Inside a small spring unit, this part slides in the lower body, guides the stroke and damps it. Distances run along the unit from its lower joint, at rest. The body has a 10 mm bore from 28 mm up to a ledge at 55 mm, and a 6 mm plain guide at its top, around 62 mm. The upper fitting has a flat face at 85 mm with an M5 thread 10 mm deep. From rest the unit shortens by 12 mm and lengthens by 4.5 mm; a rubber washer, 9 mm outside, 5.8 mm bore and 3 mm thick, must meet the ledge at full length. Two O-rings of 7.5 × 1.5 mm are to drag in the greased bore. The greatest pull is 280 N. Annual quantity: 1,200.

Stud, rod and piston are turned as one piece from 303 stainless, so no joint between them can work loose.

The stops fix the piston's place. With 4.5 mm of extension and a 3 mm washer below the ledge at 55 mm, its top lies at 47.5 mm. It is 8 mm long, enough for two O-ring grooves. At full compression both rings are still in the full bore.

The groove floors lie 1.2 mm inside the bore wall, so the 1.5 mm cord is squeezed by a fifth. The rings then drag, and they centre the 9.7 mm piston without metal contact. I estimate 14 N of friction, to be tested.

The rod is 5.96 mm in diameter for the guide. The weakest section is the 3.8 mm relief behind the M5 thread: 280 N on 11.3 mm² gives 25 MPa. A 1.5 mm slot in the piston's foot takes a screwdriver, which holds the rod while the upper fitting is screwed on.

CAD program (CadQuery, mm):

```python
"""Shock rod. A friction damper: two O-rings, squeezed by a fifth in damping grease, drag with about 14 N, and keep the piston off the bore."""

import cadquery as cq

GLAND_DEPTH = 1.2
GLAND_W = 2
BODY_BORE = 10
BODY_LEDGE = 55
TOP_FROM = 85
ROD_D = 6
PISTON_L = 8
STUD_L = 8
PISTON_GROOVES = (3, 6)
REBOUND = (9, 5.8, 3)
DROOP = 4.5


def relief(r, low, high, reach=10):
    """A turned groove, from its floor at r outward."""
    return cq.Workplane("XY", origin=(0, 0, low)).circle(r + reach).circle(r).extrude(high - low)


PISTON_TOP = BODY_LEDGE - DROOP - REBOUND[2]
PISTON_FOOT = PISTON_TOP - PISTON_L
ROD_R, PISTON_R, ROD_SLOT = ROD_D / 2 - 0.02, BODY_BORE / 2 - 0.15, 1.5
ROD_RELIEF = (1.9, TOP_FROM, TOP_FROM + 2)
ROD_OUTSIDE = [(1.9, TOP_FROM + STUD_L), (2.5, TOP_FROM + STUD_L - 0.6), (2.5, TOP_FROM), (ROD_R, TOP_FROM), (ROD_R, PISTON_TOP), (PISTON_R, PISTON_TOP), (PISTON_R, PISTON_FOOT)]
RING_GROOVES = [(BODY_BORE / 2 - GLAND_DEPTH, PISTON_FOOT + z - GLAND_W / 2, PISTON_FOOT + z + GLAND_W / 2) for z in PISTON_GROOVES]

rod = (
    cq.Workplane("XZ")
    .polyline([(0, TOP_FROM + STUD_L)] + ROD_OUTSIDE + [(0, PISTON_FOOT)])
    .close()
    .revolve(360, (0, 0, 0), (0, 1, 0))
)
for groove in (ROD_RELIEF, *RING_GROOVES):
    rod = rod.cut(relief(*groove))

# a screwdriver holds the rod while the top is screwed on
rod = rod.cut(
    cq.Workplane("XY", origin=(0, 0, PISTON_FOOT))
    .box(BODY_BORE, ROD_SLOT, ROD_SLOT, centered=(True, True, False))
)

result = rod
```
